- Job: the flexible end of a robot's vacuum gripper. It seals on a smooth, stiff part, lifts it and lets go when the line is vented.
- Datum: the face of the fitting's 7 mm hexagon, Z = 0. A hollow nipple with a 2.5 mm air hole rises from it on the centre line: shank 4.1 mm in diameter up to Z 2.8, then a head 5 mm in diameter up to Z 4.0, edges rounded.
- It goes on and off by hand, without glue, and must seal on the nipple.
- Load: 1.5 N straight pull at 0.6 bar below atmosphere.
- Motion: 3 mm of give along Z; the sealing end tilts 12 degrees any way.
- Room: 10 mm in diameter, up to Z 12. The work offers a smooth patch 10 mm across.
- Work at up to 150 °C, glossy, not to be marked.
- 30,000 a year.

Heat and gloss point to unpigmented silicone, here 50 Shore A. Transfer moulding suits 30,000 a year and feeds the thin wall from the thick collar.

The 3.8 mm bore is stretched 8 percent by the shank and seals on it. A step at Z 2.8 locks behind the head, which sits in a 5.0 mm pocket.

Holding 1.5 N at 0.6 bar takes 25 mm², a 5.6 mm circle, so the lip is 7.8 mm with its sealing band from about 6.3 mm. It thins to a rounded 0.3 mm rim that follows the work.

One fold with an even 0.5 mm wall gives up to 3.0 mm between its waists, and the flattening lip about 1.1 mm more. The upper waist is the narrowest, 3.7 mm outside, so the lip tilts there.

The chamber's 7.2 mm core leaves through the bore, an 89 percent stretch; the 2.7 mm throat would need 167. That strip, the pull and the stroke need testing.

The part in build123d (millimetres):

```python
"""Bellows cup."""

import math
from build123d import *

COLLAR_D = 9.0
COLLAR_H = 3.4  # end face to the shoulder
FOOT_R = 0.6
SHOULDER_R = 0.8
BORE_D = 3.8  # the shank stretches it by 8% and seals in it
BORE_L = 2.8  # end face to the step that holds the head
LEAD_IN = 0.3
STEP_R = 0.2  # both corners of the step
POCKET_D = 5.0  # takes the head
POCKET_H = 1.2  # keeps the head below the lower waist and clear of the stroke
POCKET_TOP_R = 1.0
LOWER_WAIST_D, LOWER_WAIST_Z, LOWER_WAIST_R = 5.6, 5.2, 0.3
FOLD_D, FOLD_Z, FOLD_R = 8.2, 7.1, 0.7
UPPER_WAIST_D, UPPER_WAIST_Z, UPPER_WAIST_R = 3.7, 9.2, 0.2
WALL = 0.5  # the shop's least moulded wall; throat and lip root would be about 0.4
THROAT_D = UPPER_WAIST_D - 2 * WALL
LIP_D = 7.8
HEIGHT = 10.9
RIM_T = 0.3
RIM_Z = HEIGHT - RIM_T / 2  # the rim's widest line
BAND_D, BAND_Z, BAND_R = 6.3, 10.75, 1.5


def crest(diameter, z, radius):
    """A bend of the section that bulges outward to this diameter: its centre and its radius."""
    return Vector(diameter / 2 - radius, z), radius


def valley(diameter, z, radius):
    """A bend of the section that dips inward to this diameter: its centre and its radius, negative."""
    return Vector(diameter / 2 + radius, z), -radius


def corner(diameter, z):
    """A sharp corner of the section."""
    return Vector(diameter / 2, z), 0


def flanks(bends):
    """Both ends of each straight flank, tangent to the bends below and above it."""
    ends = []
    for (low, low_r), (high, high_r) in zip(bends, bends[1:]):
        run = high - low
        turn = math.degrees(math.acos((low_r - high_r) / run.length))
        outward = run.normalized().rotate(Axis.Z, -turn)
        ends.append((low + outward * low_r, high + outward * high_r))
    return ends


def ring(builder, diameter, z):
    """The round edge of this diameter at this height."""
    circles = builder.edges().filter_by(GeomType.CIRCLE)
    return circles.filter_by(lambda e: abs(2 * e.radius - diameter) + abs(e.arc_center.Z - z) < 1e-4)


outside = [
    corner(COLLAR_D, 0),
    corner(COLLAR_D, COLLAR_H),
    valley(LOWER_WAIST_D, LOWER_WAIST_Z, LOWER_WAIST_R),
    crest(FOLD_D, FOLD_Z, FOLD_R),
    valley(UPPER_WAIST_D, UPPER_WAIST_Z, UPPER_WAIST_R),
    crest(LIP_D, RIM_Z, RIM_T / 2),
]
# The fold's chamber follows the outside at an even wall
inside = [
    corner(POCKET_D, BORE_L),
    crest(POCKET_D, BORE_L + POCKET_H, POCKET_TOP_R),
    valley(LOWER_WAIST_D - 2 * WALL, LOWER_WAIST_Z, LOWER_WAIST_R + WALL),
    crest(FOLD_D - 2 * WALL, FOLD_Z, FOLD_R - WALL),
    valley(THROAT_D, UPPER_WAIST_Z, UPPER_WAIST_R + WALL),
    corner(BAND_D, BAND_Z),
    valley(LIP_D - 2 * RIM_T, RIM_Z, RIM_T / 2),
]
with BuildPart() as cup:
    # Collar, shoulder, fold and lip: one half section, revolved
    with BuildSketch(Plane.XZ):
        with BuildLine():
            rim_ends = []
            for bends in (outside, inside):
                lines = [Line(start, end) for start, end in flanks(bends)]
                for below, above, (_, radius) in zip(lines, lines[1:], bends[1:]):
                    if radius:
                        RadiusArc(below @ 1, above @ 0, -radius)
                rim_ends.append(lines[-1] @ 1)
            ThreePointArc(rim_ends[0], (LIP_D / 2, RIM_Z), rim_ends[1])
            Polyline((COLLAR_D / 2, 0), (0, 0), (0, BORE_L), (POCKET_D / 2, BORE_L))
        make_face()
    revolve(axis=Axis.Z)

    # Bore for the nipple, with its lead-in and its retaining step
    with Locations((0, 0, BORE_L)):
        Hole(BORE_D / 2, depth=BORE_L)
    chamfer(ring(cup, BORE_D, 0), LEAD_IN)
    fillet(ring(cup, BORE_D, BORE_L) + ring(cup, POCKET_D, BORE_L), STEP_R)

    # Blends at the foot, the shoulder and the sealing band
    fillet(ring(cup, COLLAR_D, 0), FOOT_R)
    fillet(ring(cup, COLLAR_D, COLLAR_H), SHOULDER_R)
    fillet(ring(cup, BAND_D, BAND_Z), BAND_R)

result = cup.part
```
